The rotating top of a drone's motor joins magnet ring, shaft and propeller. Heights are below the propeller's seat.

The propeller's hub has four 3.2 mm holes on a 23 mm circle. The shaft is 10.005 mm, with a collar 14 mm across and 2 mm thick that must end 0.5 mm below the seat. The upper bearing's inner ring, 13.8 mm across, lies at 11.5 mm, inside a fixed opening of 19.5 mm. The steel ring that holds the magnets is 72 mm outside and 68 mm inside; it starts at 6 mm, its magnets at 10 mm. Fixed coils reach up to 7.5 mm, within 30 mm radius, and their warm air must get out. It transmits 2.4 N m and 80 N of lift at 5,000 rpm, in spray. The need is 480 a year.

Everything here must run true, so the bell is turned from 6061. Shaft bore, hub and ring seat are cut in one chucking.

The bore is 9.97 mm, a 0.035 mm press fit on the shaft. A 13.5 mm hub reaches down to the bearing's inner ring and passes the 19.5 mm opening with 3 mm all round. A 14.4 mm recess, 2.5 mm deep, sinks the collar. The steel ring is bonded on a spigot of 67.94 mm, 4 mm long, which ends where the magnets begin.

The disc's underside is 6 mm below the seat, 1.5 mm above the coils. Six windows between 20 and 31 mm radius let the air through and leave spokes 7 mm wide. The top slopes, so the disc thickens from 2 mm at the rim toward the hub, where bending is greatest.

Four M3 threads through the 6 mm seat drive the propeller: 2.4 N m at 11.5 mm is 52 N each.

The part in FreeCAD (millimetres):

```python
"""Bell. z points up and the propeller's seat lies on z = 32, so a height given below the seat is 32 - z."""

from math import cos, radians, sin

import FreeCAD as App
import Part
from FreeCAD import Vector

LEAD_IN = 0.5
INSIDE_R = 3.2  # milled inside corners
BELL_D = 72
BELL_RIM = 26
BELL_RIM_T = 2
BELL_CONE_D = 36
BELL_CONE_Z = 31
PROP_SEAT_D, PROP_SEAT_Z = 32, 32
BELL_SPIGOT_D, BELL_WINDOW_R, BELL_SPOKE, BELL_WINDOWS = 65, (20, 31), 7, 6
STATOR_D = 62
STATOR_Z = 7
STATOR_H = 15
STATOR_TOP = STATOR_Z + STATOR_H
AIR_GAP, MAGNET_T, BOND = 0.5, 2.5, 0.06
FLUX_BORE = STATOR_D + 2 * (AIR_GAP + MAGNET_T)
BEARING_BORE = 10
BEARING_W = 6
SPACER_L, INNER_SPACER_D = 10, 13.5
BEARING_Z = (-1.5, -1.5 + BEARING_W + SPACER_L)
LIP_Z = BEARING_Z[1] + BEARING_W
COLLAR_D = 14
COLLAR_T = 2
SHAFT_SHORT = 0.5
PRESS = 0.03
PROP_PCD = 23


def polar(r, angle):
    return r * cos(radians(angle)), r * sin(radians(angle))


def on_circle(d, count, start=0):
    return [polar(d / 2, start + 360 / count * k) for k in range(count)]


def revolved(*points):
    """A solid turned about z from (radius, height) points."""
    corners = [Vector(r, 0, z) for r, z in points]
    profile = Part.Face(Part.makePolygon(corners + corners[:1]))
    return Part.makeSolid(profile.revolve(Vector(0, 0, 0), Vector(0, 0, 1), 360))


def bell_windows():
    base, height = Vector(0, 0, BELL_RIM), PROP_SEAT_Z - BELL_RIM
    ring = Part.makeCylinder(BELL_WINDOW_R[1], height, base).cut(Part.makeCylinder(BELL_WINDOW_R[0], height, base))
    spoke = Part.makeBox(BELL_D, BELL_SPOKE, height, Vector(-BELL_D / 2, -BELL_SPOKE / 2, BELL_RIM))
    for k in range(BELL_WINDOWS // 2):
        ring = ring.cut(spoke.rotated(Vector(0, 0, 0), Vector(0, 0, 1), 360 / BELL_WINDOWS * k))
    windows = []
    for window in ring.Solids:
        corners = [e for e in window.Edges if e.BoundBox.ZLength > height / 2]
        windows.append(window.makeFillet(INSIDE_R, corners))
    return windows


PROP_HOLES = on_circle(PROP_PCD, 4, 45)
BELL_BORE, BELL_FIT_D = BEARING_BORE - PRESS, FLUX_BORE - BOND
COLLAR_Z, COLLAR_ROOM = PROP_SEAT_Z - COLLAR_T - SHAFT_SHORT, COLLAR_D + 0.4

bore, fit = BELL_BORE / 2, BELL_FIT_D / 2
bell = revolved((bore, LIP_Z), (INNER_SPACER_D / 2, LIP_Z), (INNER_SPACER_D / 2, BELL_RIM), (BELL_SPIGOT_D / 2, BELL_RIM), (BELL_SPIGOT_D / 2, STATOR_TOP),
                (fit - LEAD_IN, STATOR_TOP), (fit, STATOR_TOP + LEAD_IN), (fit, BELL_RIM), (BELL_D / 2, BELL_RIM), (BELL_D / 2, BELL_RIM + BELL_RIM_T),
                (BELL_CONE_D / 2, BELL_CONE_Z), (PROP_SEAT_D / 2, PROP_SEAT_Z), (COLLAR_ROOM / 2, PROP_SEAT_Z), (COLLAR_ROOM / 2, COLLAR_Z),
                (bore + LEAD_IN, COLLAR_Z), (bore, COLLAR_Z - LEAD_IN))
holes = [Part.makeCylinder(3 / 2, PROP_SEAT_Z - BELL_RIM, Vector(x, y, BELL_RIM)) for x, y in PROP_HOLES]
bell = bell.cut(bell_windows() + holes)

result = bell
Part.show(result)
```
